- Closes the electronics end of a robot joint; opened for service.
- Datum: the joint's axis, z = 0 at the side branch's centre line, angles from the branch.
- Housing: bore 92 mm, barrel 98 mm, raised rim 100.4 mm. Its end face slopes 15°, crosses the axis at z = 39 and is highest at the branch.
- Four posts with M3 threads: tops at z = 58.5, on an 83 mm circle, at 45°, 135°, 225° and 315°.
- Electronics inside reach z = 62.8.
- A soft gasket 3 mm thick lies on the housing's face and should be squeezed to 2 mm.
- People lean on it and knock it: no proud screw heads. IP54, 5 to 40 °C.
- 1,200 a year.

This is a light, visible shell with bosses and ribs, wanted 1,200 times a year, so it is moulded. PC-ABS takes knocks. The wall is 2.2 mm with 1.5° of draft.

The top at z = 68 leaves 3 mm above the electronics. The screw heads sit in open notches 3.2 mm deep, under which bosses stand on the posts, so the screws clamp plastic straight against metal and don't bend the shell.

Round the seam the wall swells into a bead that matches the housing's raised rim. Inside it a rebate 2 mm deep holds the gasket, and the bead's outer lip lands on the housing, which fixes the squeeze at a third however hard the screws are driven.

Three ribs, 1.1 mm thick at their tips, reach 2 mm into the bore with 0.15 mm of play. They centre the cap, so that the two rims line up. Their draft thickens them to between 1.4 and 1.8 mm at the roof, up to four fifths of the wall, so faint sink marks may show outside. A light texture in the mould, which 1.5° of draft allows, should hide them.

CAD program (CadQuery, mm):

```python
"""Large cap."""

import math
import cadquery as cq

CLEARANCE = {2: 2.4, 2.5: 2.9, 3: 3.4}
LEAD_IN = 0.5
BARREL_STEP = 0.5
SEAM_SLOPE = 15
RIM_HEIGHT = 1.2
BEAD = ((RIM_HEIGHT, -1), (1.1, 2.5), (0.8, 3.7), (0.2, 4.6), (-1.2, 5.6))  # proud of the barrel, above the seam
BEAD_HOLLOW = ((1.8, 0), (2, 3), (3.6, 6.5))  # inside the barrel, above the seam
CAP_WALL, CAP_DRAFT, CAP_ROUND = 2.2, 1.5, 6
NOTCH_R, NOTCH_DEPTH, NOTCH_FLARE, NOTCH_DRAFT, NOTCH_BLEND = 4, 3.2, 12, 5, 0.8
CAP_BOSS_R, CAP_BLEND = 3.4, 0.8
CAP_RIB_T, CAP_RIB_W, CAP_RIB_REACH, CAP_RIB_PLAY, CAP_RIB_DRAFT = 1.1, 1.8, 2, 0.15, 0.5
HOUSING_WALL = 3
CAP_REBATE = 2
GEAR_INSET = 4  # output face inside the mouth
SEAL_W = 4
BEARING_LIP = 1.5
REAR_PLATE_T = 6
CAP_POST = 35
POST_ANGLES = (90, 210, 330)

# The origin is where the branch's axis (+x) crosses the joint's; the cap is at +z.
d, mouth, seam, top = 97, 58, 39, 68
cap_r, cap_angles = 41.5, (45, 135, 225, 315)
gear_l, bearing_w, stack, end_turns = 28.5, 7, 23, 5

# Radii
r = d / 2 + BARREL_STEP
room_r = r - HOUSING_WALL

# Heights
output_z = GEAR_INSET - mouth
gear_z = output_z + gear_l
front_z = gear_z + SEAL_W + BEARING_LIP
stack_z = front_z + bearing_w + 1.5
stack_top = stack_z + stack
seat_z = stack_top + end_turns + 1
deck = seat_z + REAR_PLATE_T


def sin(degrees):
    return math.sin(math.radians(degrees))


def cos(degrees):
    return math.cos(math.radians(degrees))


def tan(degrees):
    return math.tan(math.radians(degrees))


def turned(*corners):
    """A solid of revolution about z, from corners (r, z)."""
    return cq.Workplane("XZ").polyline(corners).close().revolve(360, (0, 0, 0), (0, 1, 0))


def at_screws(shape, z=0):
    """Copies of a shape on the cap's bolt circle, each with x outward."""
    places = cq.Workplane("XY", origin=(0, 0, z)).polarArray(cap_r, cap_angles[0], 360, len(cap_angles))
    return places.eachpoint(lambda loc: shape.moved(loc), True)


def scoop_plan(r, flare, length, z):
    """A round-ended notch that widens along +x."""
    x, y = -r * sin(flare), r * cos(flare)
    mouth = y + (length - x) * tan(flare)
    return (
        cq.Workplane("XY", origin=(0, 0, z))
        .moveTo(x, y)
        .threePointArc((-r, 0), (x, -y))
        .lineTo(length, -mouth)
        .lineTo(length, mouth)
        .close()
        .val()
    )


def seam_plane(rise=0):
    return cq.Plane(
        origin=(0, 0, seam + rise),
        xDir=(cos(SEAM_SLOPE), 0, sin(SEAM_SLOPE)),
        normal=(-sin(SEAM_SLOPE), 0, cos(SEAM_SLOPE)),
    )


def seam_loft(*ovals):
    """A loft of ovals (r, rise), where a barrel of radius r meets the sloping seam, moved up by rise."""
    wires = [cq.Workplane(seam_plane(rise)).ellipse(r / cos(SEAM_SLOPE), r).val() for r, rise in ovals]
    return cq.Workplane(obj=cq.Solid.makeLoft(wires, True))


def cap_body(wall):
    """The cap's outside, or with a wall its inside."""
    low, face = seam - (r + 3) * tan(SEAM_SLOPE), top - wall
    face_r = r - wall - (face - low) * tan(CAP_DRAFT)
    body = turned((0, low), (r - wall, low), (face_r, face), (0, face))
    return body.edges(">Z").fillet(CAP_ROUND - wall)


def notches(wall):
    height = NOTCH_DEPTH + wall + 1
    spread = height * tan(NOTCH_DRAFT)
    notch = cq.Solid.makeLoft([
        scoop_plan(NOTCH_R + wall, NOTCH_FLARE, 12, 0),
        scoop_plan(NOTCH_R + wall + spread, NOTCH_FLARE, 12 + spread, height),
    ])
    return at_screws(notch, top - NOTCH_DEPTH - wall)


def notch_rims(skin):
    """The edges where the notches' walls run out into the cap's face."""
    floor = top - NOTCH_DEPTH
    walls = skin.faces().filter(
        lambda f: f.Center().z > floor + 0.01 and abs(f.normalAt().z - sin(NOTCH_DRAFT)) < 0.01
    ).vals()
    edges = [e for wall in walls for e in wall.Edges()]
    return [e for e in edges if sum(e.isSame(other) for other in edges) == 1 and e.Center().z > floor + 0.01]


def cap_skin():
    skin = (
        cap_body(0)
        .union(seam_loft(*[(r + proud, rise) for proud, rise in BEAD]))
        .intersect(cq.Workplane(seam_plane()).rect(200, 200).extrude(100))
        .cut(notches(0))
    )
    return skin.newObject(notch_rims(skin)).fillet(NOTCH_BLEND)


def cap_room():
    """The hollow with its screw bosses and the gasket's rebate."""
    foot, root, flare = deck + CAP_POST, top - NOTCH_DEPTH - CAP_WALL + 0.05, CAP_BOSS_R + 2 * CAP_BLEND
    boss = (
        turned((0, foot), (CAP_BOSS_R - 0.2, foot), (CAP_BOSS_R, root), (flare, root), (flare, root + 1), (0, root + 1))
        .edges(cq.selectors.RadiusNthSelector(1))
        .fillet(CAP_BLEND)
    )
    hole = cq.Solid.makeCone(CLEARANCE[3] / 2 + 0.1, CLEARANCE[3] / 2, top - NOTCH_DEPTH - foot)
    bosses = [cq.Vector(cap_r * cos(a), cap_r * sin(a), top - CAP_WALL) for a in cap_angles]
    return (
        cap_body(CAP_WALL)
        .cut(notches(CAP_WALL))
        .edges(">Z")
        .filter(lambda e: min((e.Center() - at).Length for at in bosses) < 2 * NOTCH_R)
        .fillet(CAP_BLEND)
        .union(seam_loft(*[(r - inset, rise) for inset, rise in BEAD_HOLLOW]))
        .cut(at_screws(boss.val()))
        .union(seam_loft((r - 0.05, -1), (r - 0.2, CAP_REBATE / cos(SEAM_SLOPE))))
        .union(at_screws(hole, foot))
    )


def cap_rib(angle):
    """A rib that reaches past the gasket into the housing's bore; three of them centre the cap."""
    outer, inner = room_r - CAP_RIB_PLAY, room_r - CAP_RIB_PLAY - CAP_RIB_W
    edge = seam + room_r * cos(angle) * tan(SEAM_SLOPE)
    tip, root = edge - CAP_RIB_REACH, edge + CAP_REBATE + 0.6
    spread = 2 * (top - tip) * tan(CAP_RIB_DRAFT)
    limit = turned(
        (0, tip), (outer - LEAD_IN, tip), (outer, tip + LEAD_IN), (outer, root), (r, root), (r, top), (0, top)
    )
    return (
        cq.Workplane("XY", origin=(inner + HOUSING_WALL, 0, tip))
        .rect(2 * HOUSING_WALL, CAP_RIB_T)
        .workplane(offset=top - tip)
        .rect(2 * HOUSING_WALL + spread, CAP_RIB_T + spread)
        .loft()
        .rotate((0, 0, 0), (0, 0, 1), angle)
        .intersect(limit)
        .intersect(cap_body(CAP_WALL / 2))
    )


cap = cap_skin().cut(cap_room())
for angle in POST_ANGLES:
    cap = cap.union(cap_rib(angle))

result = cap
```
